A spring drum balances a robot's arm, and a chromed steel rod, 59.92 mm across, slides out through its nose. Design the piece that guides the rod there.

The nose has a 70 mm bore, 36 mm deep from its flat outer face to the inside. Eight 6.6 mm holes on an 88 mm circle open in that face and must end up covered. A bought wiper, 60 × 70 × 7 mm, has to sit outermost and keep rain and grit off the rod. The springs pull along the rod, so your part sees only side load, up to 1 kN. The stroke is 243 mm at up to 0.35 m/s, in grease. Yearly need: 500.

Phosphor bronze runs well on hard chrome in grease, and the shape is round throughout, so it is turned.

The body is 70.08 mm across and is pressed into the 70 mm bore. Pressing closes the inside by about as much, so I turn it to 60.08. It ends near 60.00, with 0.08 mm of play on the rod. The body is 36 mm long, as deep as the nose.

A flange 100 mm across sets the depth and covers the eight holes, whose outer edges reach 94.6 mm. It is 12 mm thick, which leaves room for a 70 mm recess, 7 mm deep, for the wiper. About 40 mm of running bore remains, so 1 kN makes 1,000 / (60 × 40) = 0.4 MPa. Chamfers lead in the body and the wiper.

The part in FreeCAD (millimetres):

```python
"""Guide ring."""

import FreeCAD as App
import Part
from FreeCAD import Vector

PRESS = 0.08
ROD_WIPER, GUIDE_FLANGE = (60, 70, 7), 12
GUIDE_RING = [(35.6, -GUIDE_FLANGE), (50, -GUIDE_FLANGE), (50, 0), (35 + PRESS / 2, 0), (35 + PRESS / 2, 35), (34, 36), (30.8, 36), (30 + PRESS / 2, 35.2),
              (30 + PRESS / 2, ROD_WIPER[2] - GUIDE_FLANGE), (35, ROD_WIPER[2] - GUIDE_FLANGE), (35, 0.6 - GUIDE_FLANGE)]

points = [Vector(r, 0, z) for r, z in GUIDE_RING]
profile = Part.Face(Part.makePolygon(points + points[:1]))

result = profile.revolve(Vector(0, 0, 0), Vector(0, 0, 1), 360)
Part.show(result)
```
